- Left upright of a dispenser's bridge; joins base to beam and hides the leads between them.
- Datum: inner face, front edge, foot. Positions are (back, up).
- Base, up to 88: M6 threads at 22 and 79.5 back, 23 and 68 up; 5 mm dowels (12, 80), (79.5, 8).
- Beam end, 299 to 374 up: M6 at 56 and 79.5 back, 305.5 and 367.5 up; dowels (47.5, 305), (47.5, 368).
- Leads with plugs: in by 22 mm at (50, 60); out by 15 mm at (58.5, 327.5), (58.5, 345.5) and 12 mm at (13.5, 360).
- Inner face carries a stop, M4 (21.5, 307), and a sensor, M3 (22.75, 356 and 364). A belt-adjusting M4 screw passes at (35, 326).
- Front strip: M3, 17.5 outward, 325 and 348 up.
- Cap on the top end: M4, 13.5 outward, 6 and 68 back.
- 52 N sideways from the beam.
- 300 a year.

A hollow section is both column and cable duct, so I extrude it in 6063: 27 x 90 mm, with a 5 mm inner wall for the joints and a 3 mm outer wall. It is sawn to 374 mm, level with the beam's top. Window, rebate and both joints' holes are machined in one set-up, which keeps the dowels true to each other.

The M6 heads bear on the inner wall from inside. Holes of 11 mm in the outer wall let them and the key in.

Leads can't be threaded blind past their plugs, so the inner wall has a window of 36 x 179 mm, with a rebate for a cover. The window weakens the post, but about 76,000 mm⁴ is left. Over the free 211 mm the sway is 52 × 211³ / (12 × 70,000 × 76,000) = 0.008 mm, with stiff joints.

CAD program (FreeCAD, mm):

```python
"""Left post."""

import math
import FreeCAD as App
import Part
from FreeCAD import Vector

HALF_W = 260
BASE_Y1 = 578
FOOT_H = 19
FLOOR_T = 3
BASE_Z = FOOT_H + FLOOR_T
FRAME_PIN = (5, 12, 7)
PIN_SLIP = 0.05
POST_W, POST_D, POST_H, POST_INNER, POST_OUTER = 27, 90, 374, 5, 3
POST_Y = BASE_Y1 - POST_D
POST_PORTS = (6, 68)
POST_COVER, POST_COVER_AT, POST_COVER_HOLES = (61, 207, 1), (40.5, 193.5), (45, 193)
POST_WINDOW, POST_WINDOW_Y = (36, 179), 44
POST_SCREWS = [(y, z) for y in (510, 567.5) for z in (23, 68)]
POST_PINS = [(500, 80), (567.5, 8)]
CABLE_WAY, CABLE_WAY_TOP, CABLE_WAY_PITCH = (538, 60), 546.5, 18
LOOM_HOLE, LEAD_HOLE, SENSOR_WAY = 22, 15, (12, 13.5)  # each passes a JST XH three-way plug
BEAM_Z = 358.5
X_MOTOR_Y = 515
X_TEETH = 24
BELT_PITCH = 3
BELT_CORD = 0.38
BELT_TOOTH = 1.17
IDLER_D = 19
TENSION = (60, 20, 16)
JACK_U = 10
SENSOR_HOLES = [(-4, -0.75), (4, -0.75)]
BEAM_PORTS = [(u, w) for u in (-31, 31) for w in (-29, -52.5)]
BEAM_PINS = [(-31.5, -20.5), (31.5, -20.5)]
X_PLATE = (-4, 5)
X_COVER_SCREWS = (23, 555)
X_SENSOR_U = -23.5
X_BUFFER = (29.5, 5.5)
DOWN = (0, 0, -1)
BACK = (0, 1, 0)
OUTWARD = (-1, 0, 0)
INWARD = (1, 0, 0)
SIDES = (-1, 1)
PITCH = {3: 0.5, 4: 0.7, 5: 0.8, 6: 1.0, 8: 1.25}
CORE = {3: 2.5, 4: 3.3, 5: 4.2, 6: 5.0, 8: 6.8}
CLEAR = {3: 3.4, 4: 4.5, 5: 5.5, 6: 6.6, 8: 9}
HEAD_ROOM = {3: 6.5, 4: 8, 5: 9.5, 6: 11}


def grid(pitch, at=(0, 0)):
    """The corners of a rectangular hole pattern; two holes if one pitch is 0."""
    return sorted({(at[0] + i * pitch[0] / 2, at[1] + j * pitch[1] / 2) for i in SIDES for j in SIDES})


def moved(points, way, by):
    return [tuple(c + by * w for c, w in zip(p, way)) for p in points]


def drilled(points, way, d, depth):
    return [Part.makeCylinder(d / 2, depth, Vector(*p), Vector(*way)) for p in points]


def tapped(points, way, m, depth):
    return drilled(points, way, m, depth)


def blind(points, way, m, depth):
    return drilled(points, way, CORE[m], depth + 3 * PITCH[m]) + tapped(points, way, m, depth)


def pin_holes(points, way, pin, depth):
    """Holes that slip over dowels."""
    return drilled(points, way, pin[0] + PIN_SLIP, depth)


def rounded_box(size, corner, axis, radius):
    """A box whose edges along an axis are rounded."""
    box = Part.makeBox(*size, Vector(*corner))
    edges = [e for e in box.Edges if abs(e.tangentAt(e.FirstParameter).dot(axis)) > 0.9]
    return box.makeFillet(radius, edges)


def screw_port(at, m, towards):
    """A C-shaped screw port along the whole post, open toward an angle."""
    core = Part.makeCylinder(CORE[m] / 2, POST_H)
    slot = Part.makeBox(1.5 * m, m / 2, POST_H, Vector(0, -m / 4, 0))
    port = core.fuse(slot)
    port.Placement = App.Placement(Vector(at[0], at[1], 0), App.Rotation(Vector(0, 0, 1), towards))
    return port


def pitch_radius(teeth):
    return teeth * BELT_PITCH / (2 * math.pi)


def idler_u(teeth):
    """The idler stands so that the clamped run of the belt is parallel to the rails."""
    return round(pitch_radius(teeth) - BELT_CORD - BELT_TOOTH - IDLER_D / 2, 1)


JACK_W = -TENSION[2] / 2


def post_profile():
    """The inner face is at x = 0 and the front at y = 0."""
    up = Vector(0, 0, 1)
    void, ports = POST_W - POST_INNER - POST_OUTER, [(-POST_W / 2, y) for y in POST_PORTS]
    outside = rounded_box((POST_W, POST_D, POST_H), (-POST_W, 0, 0), up, 1)
    bosses = [rounded_box((9, 8, POST_H), (x - 4.5, y - 4, 0), up, 1) for x, y in ports]
    voids = [rounded_box((void, y1 - y0, POST_H), (-POST_INNER - void, y0, 0), up, 0.5).cut(bosses)
             for y0, y1 in ((6, 66), (70, 85))]
    profile = outside.cut(voids)
    profile = profile.cut([screw_port(at, 4, 90) for at in ports])
    notches = []
    for x in (0, -POST_W):
        notch = Part.makeBox(1.2, 1.2, POST_H, Vector(-0.6, -0.6, 0))
        notch.Placement = App.Placement(Vector(x, 73, 0), App.Rotation(up, 45))
        notches.append(notch)
    return profile.cut(notches).removeSplitter()


def post_holes():
    middle = BEAM_Z - BASE_Z
    at_beam = lambda points: [(0, X_MOTOR_Y - w - POST_Y, middle - u) for u, w in points]
    access = lambda points, m: drilled(moved(points, OUTWARD, POST_W), INWARD, HEAD_ROOM[m], POST_OUTER)
    at_base = lambda points: [(0, y - POST_Y, z) for y, z in points]
    bolts, rebate = at_beam(BEAM_PORTS) + at_base(POST_SCREWS), POST_COVER[2]
    holes = [*drilled(bolts, OUTWARD, CLEAR[6], POST_INNER), *access(bolts, 6),
             *tapped([(-POST_W / 2, y, POST_H) for y in POST_PORTS], DOWN, 4, 10),
             *blind([(HALF_W - X_COVER_SCREWS[1] / 2, 0, middle + s * X_COVER_SCREWS[0] / 2) for s in SIDES], BACK, 3, 6),
             *pin_holes(at_beam(BEAM_PINS) + at_base(POST_PINS), OUTWARD, FRAME_PIN, POST_INNER),
             *tapped([(-rebate, y, z) for y, z in grid(POST_COVER_HOLES, POST_COVER_AT)], OUTWARD, 3, POST_INNER - rebate)]
    # cable ways, jack screw, buffer and home sensor
    jack = at_beam([(idler_u(X_TEETH) + JACK_U, JACK_W)])
    holes += [*drilled(at_base([CABLE_WAY]), OUTWARD, LOOM_HOLE, POST_INNER),
              *drilled(at_base(grid((0, CABLE_WAY_PITCH), (CABLE_WAY_TOP, middle))), OUTWARD, LEAD_HOLE, POST_INNER),
              *drilled(at_beam([(X_SENSOR_U, SENSOR_WAY[1])]), OUTWARD, SENSOR_WAY[0], POST_INNER),
              *drilled(jack, OUTWARD, CLEAR[4], POST_INNER), *access(jack, 4),
              *tapped(at_beam([X_BUFFER]), OUTWARD, 4, POST_INNER),
              *tapped(at_beam([(X_SENSOR_U + u, X_PLATE[1] + w) for u, w in SENSOR_HOLES]), OUTWARD, 3, POST_INNER)]
    return holes


def post_openings():
    """The rebate for the cover on the inner face, and the window behind it through which the leads are laid in."""
    across = Vector(1, 0, 0)
    y, z = POST_COVER_AT
    w, h, depth = POST_COVER[0] + 0.6, POST_COVER[1] + 0.6, POST_COVER[2]
    rebate = rounded_box((depth, w, h), (-depth, y - w / 2, z - h / 2), across, 4.5)
    w, h = POST_WINDOW
    window = rounded_box((POST_INNER, w, h), (-POST_INNER, POST_WINDOW_Y - w / 2, z - h / 2), across, 6)
    return rebate, window


upright = post_profile()
for opening in post_openings():
    upright = upright.cut(opening)
upright = upright.cut(post_holes()).removeSplitter()

result = upright
Part.show(result)
```
